The lifting arm of our windscreen manipulator ends in a pivot, and a plate on each side of the arm has to carry that pivot's bearing cartridge. Both plates should be the same part.

Datum is the pivot axis. The arm is a hollow section 120 mm high and 80 mm wide with 8 mm corners, and it stops 55 mm short of the axis. The cartridge is 84.8 mm across and passes through both plates. On one side it has a 118 mm flange with four M8 screws on a 102 mm circle, at 45° to the arm. The fork that holds the pivot's pin is 160 mm wide inside, with the arm in its middle. In the planes of the plates nothing else comes within 88 mm of the axis.

The worst load comes with the outer arm at right angles: it twists the pivot with about 1.1 kNm, which puts some 13 kN up on one plate and down on the other. The arm is 1.4 m long, too big for our mill. Eighty plates a year.

The arm cannot go on the mill, so the accuracy has to be in the plate before welding. It is laser cut from 8 mm S355, bored to 85 mm, and welded with its partner on a mandrel that lines up the two bores.

The nose has a 62 mm radius. That leaves 19.5 mm of steel round the bore and seats the whole 118 mm flange. Toward the arm the plate tapers to a 46 mm radius and laps the tube's side by 121 mm, which gives long welds.

At the tube's end the plate is 111 mm high. There 13 kN × 55 mm makes 715 Nm, and 715 Nm over a section of 16.4 cm³ gives 44 MPa.

Both plates get the four M8 threads, though only one side uses them. One part number is worth four spare holes.

The part in build123d (millimetres):

```python
"""Nose cheek."""

from math import acos, atan2, cos, hypot, pi, radians, sin
from build123d import *

LEAD_IN = 0.5  # chamfer at both mouths of the bore
CHEEK_PLATE = 8
NOSE_R = 62
CHEEK_LAP, LAP_R = 260, 46
BOSS_D = 85
BOSS_PCD = 102
X, Y, Z = Vector(1, 0, 0), Vector(0, 1, 0), Vector(0, 0, 1)
LOW = (Align.CENTER, Align.CENTER, Align.MIN)


def facing(point, way, across=None):
    """A place whose z points along way."""
    way = Vector(way)
    return Location(Plane(origin=Vector(point), z_dir=way, x_dir=across or (Y if abs(way.X) > 0.9 else X)))


def polar(r, angle):
    return (r * cos(radians(angle)), r * sin(radians(angle)))


def circle_of(d, count, start=0):
    return [polar(d / 2, start + 360 * k / count) for k in range(count)]


BOSS_SCREWS = circle_of(BOSS_PCD, 4, 45)


def belt(*circles):
    """The outline that a belt makes round circles (x, y, r), listed anticlockwise; r = 0 is a corner."""
    pairs = list(zip(circles, circles[1:] + circles[:1]))
    normals = [atan2(b[1] - a[1], b[0] - a[0]) - acos((a[2] - b[2]) / hypot(b[0] - a[0], b[1] - a[1])) for a, b in pairs]
    rim = lambda c, t: Vector(c[0] + c[2] * cos(t), c[1] + c[2] * sin(t))
    edges = []
    for k, (a, b) in enumerate(pairs):
        wrap = (normals[k] - normals[k - 1]) % (2 * pi)
        if a[2]:
            edges.append(Edge.make_three_point_arc(*(rim(a, normals[k - 1] + wrap * f) for f in (0, 0.5, 1))))
        edges.append(Edge.make_line(rim(a, normals[k]), rim(b, normals[k])))
    return Face(Wire(edges))


def holes(d, places):
    with Locations(*places):
        Hole(d / 2)


def reamed(d, places, top, low=0):
    """Through holes along z with a lead-in at both mouths."""
    holes(d, places)
    for z, way in ((top, -Z), (low, Z)):
        with Locations(*[facing((x, y, z), way) for x, y in places]):
            Cone(d / 2 + LEAD_IN, d / 2, LEAD_IN, align=LOW, mode=Mode.SUBTRACT)


def boss_seat():
    reamed(BOSS_D, [(0, 0)], CHEEK_PLATE)
    holes(8, BOSS_SCREWS)


with BuildPart() as part:
    with BuildSketch():
        add(belt((-CHEEK_LAP / 2, 0, LAP_R), (0, 0, NOSE_R)))
    extrude(amount=CHEEK_PLATE)
    boss_seat()

result = part.part
```
